When a small air valve switches, air behind this part pushes the valve's slide over. Distances run from the valve body's end face.

- Runs in a moulded plastic bore, 20 mm across and 8.3 deep, slightly narrower at its floor.
- The slide's end lies flush with the face at rest, in a 10 mm bore. It must be pushed in 4 mm.
- Air enters through the floor by a 1.5 mm hole, 2.9 mm off the axis, and must reach the whole area at once.
- A bought lip seal, 20 x 15 x 2, goes on the part.
- Air 0.17 to 0.7 MPa, so up to 220 N. Little grease.
- 3,000 pieces a year.

The part fills the depth at rest: 8.3 mm from the slide's end to the floor. A nose 7 across and 4.1 long enters the 10 mm bore, so the slide gets its full 4 mm and the flange still clears the face by 0.1. At 220 N the nose's tip sees about 7 MPa.

The disc is 19.6 across, which clears the bore even at its narrow end. Its groove has a 15 mm root and is 2.1 wide for the lip seal. At the back a boss only 4 across and 0.4 high rests on the floor. The air hole starts 2.15 mm from the axis, just outside it, so air spreads behind the disc at once.

Acetal slides on plastic with little grease and is light. It is turned from rod: the groove would need a split mould, with a parting line where the seal sits.

The part in CadQuery (millimetres):

```python
"""Pilot piston."""

import cadquery as cq

PILOT_BORE = 20
PILOT_DEPTH = 8.3
PILOT_NOSE, PILOT_NOSE_D, PILOT_FLANGES, PILOT_ROOT, PILOT_GROOVE_W = 4.1, 7, (1.1, 0.6), 15, 2.1


def groove(outer_d, root_d, start, end):
    """The four corners (r, z) of a groove, in the order of rising z."""
    return [(outer_d / 2, start), (root_d / 2, start), (root_d / 2, end), (outer_d / 2, end)]


def solid_section(points):
    return cq.Workplane("XZ").polyline([(0, points[0][1]), *points, (0, points[-1][1])]).close()


PILOT_PISTON_D = PILOT_BORE - 0.4
PILOT_GROOVE = (PILOT_ROOT, PILOT_NOSE + PILOT_FLANGES[0], PILOT_NOSE + PILOT_FLANGES[0] + PILOT_GROOVE_W)
PILOT_BACK = PILOT_GROOVE[2] + PILOT_FLANGES[1]
PILOT_PISTON = [(PILOT_NOSE_D / 2 - 0.3, 0), (PILOT_NOSE_D / 2, 0.3), (PILOT_NOSE_D / 2, PILOT_NOSE), (PILOT_PISTON_D / 2, PILOT_NOSE), *groove(PILOT_PISTON_D, *PILOT_GROOVE),
                (PILOT_PISTON_D / 2, PILOT_BACK), (2, PILOT_BACK), (2, PILOT_DEPTH)]

result = solid_section(PILOT_PISTON).revolve(360, (0, 0, 0), (0, 1, 0))
```
